Sliding along its axis, this electrode sets the value of a vacuum capacitor that must hold 10 kV peak in test and get at least 286 pF from overlap. Its datum is the plane where a bellows of 40 mm bore and a pull stem 15.97 mm across both end against its back; both are brazed on, with air inside the bellows pressing with up to 200 N that the stem holds back. On the other side, in vacuum, stand eleven fixed cylinders with outside diameters from 66 to 18 mm in steps of 4.8 and 0.6 mm walls. At full overlap their rims come to 4.5 mm from the datum and their base to 13.7 mm, with up to 0.12 mm of eccentricity. The insulator around it has a 70 mm bore, and yearly need is 3,000.

Ten cylinders fill the ten slots between the fixed ones. Each slot is 1.8 mm wide, so a 0.6 mm wall leaves 0.6 mm each side, and 0.48 mm at worst. With a 3 mm base and 9.2 mm of height, the overlap is 7.7 mm and gives 296 pF, while the rims keep 1.5 mm from the opposite base.

The base is also vacuum wall. On its back a 39.9 mm boss, 2 mm high, centres the bellows, and a 16 mm socket in it takes the stem. The boss thickens the base to 5 mm around the stem, while the socket's floor stays 3 mm. Even if all 200 N acted at the boss's edge, 12 mm out from the stem, and the floor took all the bending, it would see 6 × (200 × 12 / 50) / 9 = 32 N/mm², which soft copper bears.

Oxygen-free copper is cold extruded, so the walls are straight with no undercut. Rims get a 0.2 mm radius and an electropolish against flashover. Boss and socket have 0.5 mm lead-ins that gather filler.

CAD program (OpenSCAD, mm):

```openscad
// Moving electrode.

$fn = 192;

BRAZE_PLAY = 0.1;
// cylinders, and the outside of the largest
FIXED_N = 11;
MOVING_N = 10;
FIXED_R = 33;
WALL = 0.6;
GAP = 0.6;
CYLINDER_H = 9.2;
RIM_R = 0.2;
MOVING_BASE_D = 65;
BASE_T = 3;
FIXED_RADII = [for (k = [0 : FIXED_N - 1]) FIXED_R - 2 * (WALL + GAP) * k];
MOVING_RADII = [for (k = [0 : MOVING_N - 1]) FIXED_RADII[k] - WALL - GAP];
BELLOWS_BORE = 40;
CUFF_H = 2;
CUFF_LEAD = 0.5;
CUFF_SEAT_D = BELLOWS_BORE - BRAZE_PLAY;
SOCKET_D = 16;

eps = 0.01;

module rim(r, z) {
    translate([r, z - RIM_R]) circle(RIM_R, $fn = 32);
}

// Half section. The back of the base lies on z = 0; the cylinders have rounded rims against flashover.
module electrode(base_d, radii) {
    hull() {
        square([base_d / 2, BASE_T - RIM_R]);
        square([base_d / 2 - RIM_R, BASE_T]);
        rim(base_d / 2 - RIM_R, BASE_T);
    }
    for (r = radii)
        hull() {
            translate([r - WALL, BASE_T - eps]) square([WALL, eps]);
            rim(r - WALL + RIM_R, BASE_T + CYLINDER_H);
            rim(r - RIM_R, BASE_T + CYLINDER_H);
        }
}

// Half section of the cuff, with a lead on both edges of its end.
module cuff() {
    polygon([
        [SOCKET_D / 2 + CUFF_LEAD, -CUFF_H],
        [CUFF_SEAT_D / 2 - CUFF_LEAD, -CUFF_H],
        [CUFF_SEAT_D / 2, -CUFF_H + CUFF_LEAD],
        [CUFF_SEAT_D / 2, eps],
        [SOCKET_D / 2, eps],
        [SOCKET_D / 2, -CUFF_H + CUFF_LEAD]
    ]);
}

rotate_extrude() {
    electrode(MOVING_BASE_D, MOVING_RADII);
    cuff();
}
```
